Rain and knocks must not reach the drive and electronics of a clamping tool that works on 10 kV lines. Design the housing over them. It screws to an upright plate; measure forward from the plate's inner face, sideways from its centreline, and up from the stem flange the tool stands on.

The plate reaches from 4 to 335 mm up, 220 mm wide at the bottom and 180 mm wide from 154 mm up. Six M4 screws come through the plate at ±100 mm, 80 up, and at ±82 mm, 200 and 322 up. Four more screws come from behind: their tips stick 1.2 mm through at ±79, 69 up, and end flush at ±102, 126 up. All that is mounted on the plate lies within 140 mm of width, from 40 to 290 mm up. A motor 255 mm up reaches 145 mm forward, and its lead turns at 160 mm. An aluminium foot, 104 mm wide, stands against the plate: its web is 14 mm deep and 38 mm high, and its base reaches 60 mm forward and is 10 mm high.

A radio works inside. An M8 lamp must be seen from above. Sixty a year.

The radio rules out metal, and 60 a year rule out an injection mould. Rotomoulded HDPE needs only a simple mould, takes knocks and weather, and comes out as one closed body, so that rain can enter only where it meets the plate and at the lamp's hole.

The hood is 170 mm deep with a 3 mm wall, so the motor's lead, turning at 160 mm, still has room. It is 340 mm wide at the top and steps in twice below. Edges have 6 mm radii, because plastic powder fills sharp corners badly. The front slopes back at the top, and a raised tab there carries the lamp's 8.2 mm hole.

After moulding, a router opens the back: 146 × 280 mm for the drive and boards, and a 105 mm wide notch for the foot. The rest of the back wall stays, and stiffens the hood where it meets the plate. It has six 5 mm holes for threaded inserts and four more for the screw tips.

Rain that runs down the back wall meets the plate's top edge, only 25 mm above the opening, and would creep in through a bare joint. So once the hood is screwed on, a 3 mm butyl cord is pressed into the outside corner between wall and plate, across the top and down both sides to the hood's bottom. Below 60 mm up the hood is 192 mm wide, narrower than the plate, so there the cord passes round the plate's edge and follows the hood's side down the plate's inner face. All ten holes lie inside it. Butyl sticks to HDPE, and fills the corner even where the moulded wall stands off a little; a gasket in the joint would be squeezed unevenly, with 164 mm between the top screws. A turn of the same cord round the lamp seals its hole. The gap round the foot stays open as a drain. Whoever takes the hood off must lay new cord.

CAD program (CadQuery, mm):

```python
"""Hood. x runs sideways from the centreline and z up from the stem flange; the plate's inner face lies at y = 20, and forward is -y. Butyl cord seals the corner round the plate, and the lamp."""

import cadquery as cq


class Sizes:
    def __init__(self, w, z=None, front=None, back=None, top=None, web=None):
        self.w = w
        self.z = z
        self.front = front
        self.back = back
        self.top = top
        self.web = web


HOOD_FRONT, HOOD_BACK, HOOD_WALL, HOOD_TOP, HOOD_BEVEL, HOOD_EDGE = -150, 20, 3, 376, 65, 6
HOOD_UPPER, HOOD_LOWER, HOOD_STEP = Sizes(w=340, z=180), Sizes(w=270, z=60), Sizes(w=192, z=16, front=-100)
TAB, HOOD_NOTCH = Sizes(w=80, front=-85, back=-40, top=397), Sizes(w=106, z=323)
TOOL_FOOT = Sizes(w=104, web=14)
HOOD_OPENINGS = [(146, 30, 310, HOOD_WALL + 1), (TOOL_FOOT.w + 1, 4, 44, TOOL_FOOT.web + 0.5)]  # for the drive and for the foot: width, from, to, depth
HOOD_SCREWS = [(side * x, z) for side in (-1, 1) for x, z in ((100, 80), (82, 200), (82, 322))]
PACK_SCREWS = [(x, z) for x in (-102, 102) for z in (12, 126)]
PACK_Z = 69
PACK_FEET = 158
PACK_BOLTS = [(x, PACK_Z) for x in (-PACK_FEET / 2, PACK_FEET / 2)]
TIP_HOLES, TIP_HOLE = PACK_BOLTS + [(x, z) for x, z in PACK_SCREWS if z > HOOD_LOWER.z], 5  # room in the hood for the tips of these screws
LAMP_PLACE = (0, TAB.front + 15, TAB.top)


def block(width, front, back, low, high):
    return cq.Workplane(origin=(0, front, low)).box(width, back - front, high - low, centered=(True, False, False))


def hood_body():
    eaves = HOOD_TOP - HOOD_BEVEL
    return (
        cq.Workplane("YZ", origin=(-HOOD_UPPER.w / 2, 0, 0))
        .polyline([(HOOD_FRONT, HOOD_UPPER.z), (HOOD_BACK, HOOD_UPPER.z), (HOOD_BACK, HOOD_TOP), (HOOD_FRONT + HOOD_BEVEL, HOOD_TOP), (HOOD_FRONT, eaves)])
        .close()
        .extrude(HOOD_UPPER.w)
        .union(block(HOOD_LOWER.w, HOOD_FRONT, HOOD_BACK, HOOD_LOWER.z, HOOD_UPPER.z))
        .union(block(HOOD_STEP.w, HOOD_STEP.front, HOOD_BACK, HOOD_STEP.z, HOOD_LOWER.z))
        .cut(block(HOOD_NOTCH.w, TAB.front - HOOD_BEVEL, TAB.front, HOOD_NOTCH.z, HOOD_NOTCH.z + HOOD_BEVEL))
        .union(block(TAB.w, TAB.front, TAB.back, eaves, TAB.top))
        .edges()
        .fillet(HOOD_EDGE)
    )


hood = hood_body().solids().shell(-HOOD_WALL)

for width, low, high, depth in HOOD_OPENINGS:
    outline = cq.Sketch().rect(width, high - low).vertices().fillet(6)
    hood = hood.cut(cq.Workplane("XZ", origin=(0, HOOD_BACK, (low + high) / 2)).placeSketch(outline).extrude(depth))

for places, d in ((HOOD_SCREWS, 5), (TIP_HOLES, TIP_HOLE)):
    hood = hood.cut(cq.Workplane("XZ", origin=(0, HOOD_BACK, 0)).pushPoints(places).circle(d / 2).extrude(HOOD_WALL + 1))

hood = hood.cut(cq.Workplane("XY", origin=LAMP_PLACE).circle(8.2 / 2).extrude(-(HOOD_WALL + 1)))

result = hood
```
